A washer tank stands on four legs, and each leg needs a piece that fixes its top under the tank. With four to a washer, we use 12,000 a year.

Datum: the underside of a flat 2 mm steel pad under the tank floor, 145 x 124 mm. The leg is an upright angle, 80 x 80 x 1.5 mm outside, whose top edge bears on the pad. It carries the 500 N of weight itself. Your piece sits inside the angle and joins leg to pad.

Each leg flange has two 7 mm holes, 20 mm below the pad and 20 and 60 mm from the leg's outer corner. They take M6 x 12 screws with spring washers and nuts.

When the empty washer is dragged, the foot sees up to 100 N sideways, 588 mm below the screws. Legs must come off with hand tools. Degreaser drips on everything here.

The weight passes from leg to pad, so this piece only has to keep the leg upright. The dragging load gives 100 N x 588 mm = 59 N m. Taken by the two screws of one flange, 40 mm apart, that is about 1.5 kN each. In 2 mm steel the bearing stress is 1,470 / (6 x 2) = 123 MPa, which DC01 stands.

The shape is an angle with 76 mm flanges, 36 mm high, nested in the leg. Two tabs turn in at the top and reach 20 mm, which leaves flat laps for spot welds to the pad. Their ends are mitred so that they do not meet in the corner.

The four 7 mm holes lie 20 mm from the tab face and 18.5 and 58.5 mm from the bracket's corner, which allows for the leg's 1.5 mm thickness. The loose holes take up welding error.

At 12,000 a year it is stamped: blanked and pierced, then the tabs are bent, then the corner. Bare DC01 would rust under the dripping degreaser, so the bracket is powder-coated with the tank once it is welded on.

The model, in build123d:

```python
"""Leg bracket, modelled upside down: the tab face that meets the pad is on z = 0, and z runs down the leg. The outer corner is on the z axis."""

from build123d import *

STRIP = 1.5
PLATE = 2
SEAM = 0.2  # each tab's mitre stops this short of the corner's diagonal, measured along the tab
LEG_W = 80
FOOT = 20
BOLT_HOLE, TOP_BOLTS, TOP_BOLT_DOWN, BRACKET_H = 7, (20, 60), 20, 36


def folded(t, length, *points):
    """A strip along x, bent about a middle line through points (y, z)."""
    with BuildPart() as strip:
        with BuildSketch(Plane.YZ):
            with BuildLine():
                FilletPolyline(*points, radius=1.5 * t)
            trace(line_width=t)
        extrude(amount=length / 2, both=True)
    return strip.part


def tab(t, length, reach):
    """A mitred tab on z = 0, turned toward +y from a wall that stands on y = 0."""
    with BuildPart() as part:
        add(folded(t, length, (t / 2, 3 * t), (t / 2, t / 2), (reach, t / 2)))
        chamfer(part.edges().filter_by(Axis.Z).group_by(Axis.Y)[-1], reach - 3 * t)
    return part.part


def on_flanges(bolts):
    """Places (from the corner, height) on both outer faces of an angle, z outward."""
    return [p for s, z in bolts for p in (Pos(s, 0, z) * Rot(90, 0, 0), Pos(0, s, z) * Rot(0, -90, 0))]


t = PLATE
width = LEG_W - 2 * PLATE
height = BRACKET_H
bolts = [(s - STRIP, TOP_BOLT_DOWN) for s in TOP_BOLTS]

with BuildPart() as post:
    with Locations(Pos(0, 0, height / 2 + t) * Rot(0, 90, 0)):
        add(folded(t, height - 2 * t, (width, t / 2), (t / 2, t / 2), (t / 2, width)))
    length = width - 3 * t - SEAM
    with Locations(Pos(width - length / 2, 0), Pos(0, width - length / 2) * Rot(0, 0, -90)):
        add(tab(t, length, FOOT))
    with Locations(*on_flanges(bolts)):
        Hole(BOLT_HOLE / 2, t)

result = post.part
```
